Needed: the piece that carries a cylinder's push from its piston yoke across to a carriage guided on a separate rail. Bore and rail are never quite parallel, so it may pass force along the stroke only.

Distances across are from the bore axis; lengths are from the carriage's middle.

- Carriage: an edge face 144 mm long, its outer side 53 across. M4 threads at ±15 and ±45 and 3 mm dowels at ±37.5, standing out 4 mm, all 47 across.
- Yoke: 33 mm wide, centred on the bore axis, its top 0.5 mm below the carriage's edge face. On it stand two blocks with facing sides 44 mm apart, 9.5 mm high.
- Push: 333 N each way.
- Height over the carriage's edge: 12 mm at most.
- Moving mass matters. 1,000 a year.

A rigid joint would force bore and rail into line. This plate ends in a tongue 43.9 mm wide that lies between the two blocks with 0.05 mm at each side. It can slide across and rise or fall, and the 0.5 mm gap keeps it off the yoke.

The rest is a strip 144 mm long and 33.5 mm wide on the carriage's edge. The tongue reaches 36 mm from it, over the yoke's full width. Its inner corners have 3 mm radii, which end where the blocks begin.

It is milled from 6061 plate, 9 mm thick. Stress is low: 333 N at 19.5 mm gives about 2 MPa at the tongue's root. The thickness gives the tongue a tall bearing face and sinks the M4 heads 4.2 mm, with 4.8 mm under them. Two dowel holes of 3.05 mm locate the plate, and the screws' friction carries the push.

The part in CadQuery (millimetres):

```python
"""Link plate."""

import cadquery as cq

LEAD = 0.3  # lead-in at holes, and broken edges
CLEAR = {2.5: 2.9, 3: 3.4, 4: 4.5, 5: 5.5, 6: 6.6}
YOKE_W = 33
CARRIAGE_L = 144
CARRIAGE_T = 12
CARRIAGE_FACE = 53
LOAD_PITCH = 30
LINK_T, LINK_EDGE_Y, LINK_ROOT_R = 9, -19.5, 3
TONGUE_W, TONGUE_PLAY = 44, 0.05
LINK_SCREW_X = [LOAD_PITCH * (k - 1.5) for k in range(4)]
LINK_SCREW_Y = -CARRIAGE_FACE + CARRIAGE_T / 2
LINK_SINK_D = 8
LINK_SINK = 4.2
DOWEL_X = 37.5
DOWEL_DEEP = 5
DOWEL_SLIP_D = 3.05


def mirrored(points):
    """The half outline of (u, v) points, and its image about u = 0."""
    return [*points, *[(-u, v) for u, v in reversed(points)]]


def link_blank():
    half = TONGUE_W / 2 - TONGUE_PLAY
    return (
        cq.Workplane("XY")
        .polyline(mirrored([(CARRIAGE_L / 2, -CARRIAGE_FACE), (CARRIAGE_L / 2, LINK_EDGE_Y), (half, LINK_EDGE_Y), (half, YOKE_W / 2)]))
        .close()
        .extrude(LINK_T)
        .edges("|Z")
        .edges(cq.selectors.BoxSelector((-TONGUE_W, -CARRIAGE_FACE, 0), (TONGUE_W, 0, LINK_T)))
        .fillet(LINK_ROOT_R)
    )


link = link_blank().faces(">Z").edges().chamfer(LEAD)

# screw holes, sunk from the top; the sinks are the largest circles there
link = (
    link.copyWorkplane(cq.Workplane("XY", origin=(0, 0, LINK_T)))
    .pushPoints([(x, LINK_SCREW_Y) for x in LINK_SCREW_X])
    .cboreHole(CLEAR[4], LINK_SINK_D, LINK_SINK)
    .faces(">Z")
    .edges(cq.selectors.RadiusNthSelector(-1))
    .chamfer(LEAD)
)

# dowel holes from below; the smallest circles on the underside
link = (
    link.copyWorkplane(cq.Workplane("XY"))
    .pushPoints([(s * DOWEL_X, LINK_SCREW_Y) for s in (1, -1)])
    .circle(DOWEL_SLIP_D / 2)
    .cutBlind(DOWEL_DEEP)
    .faces("<Z")
    .edges(cq.selectors.RadiusNthSelector(0))
    .chamfer(LEAD)
)

result = link
```
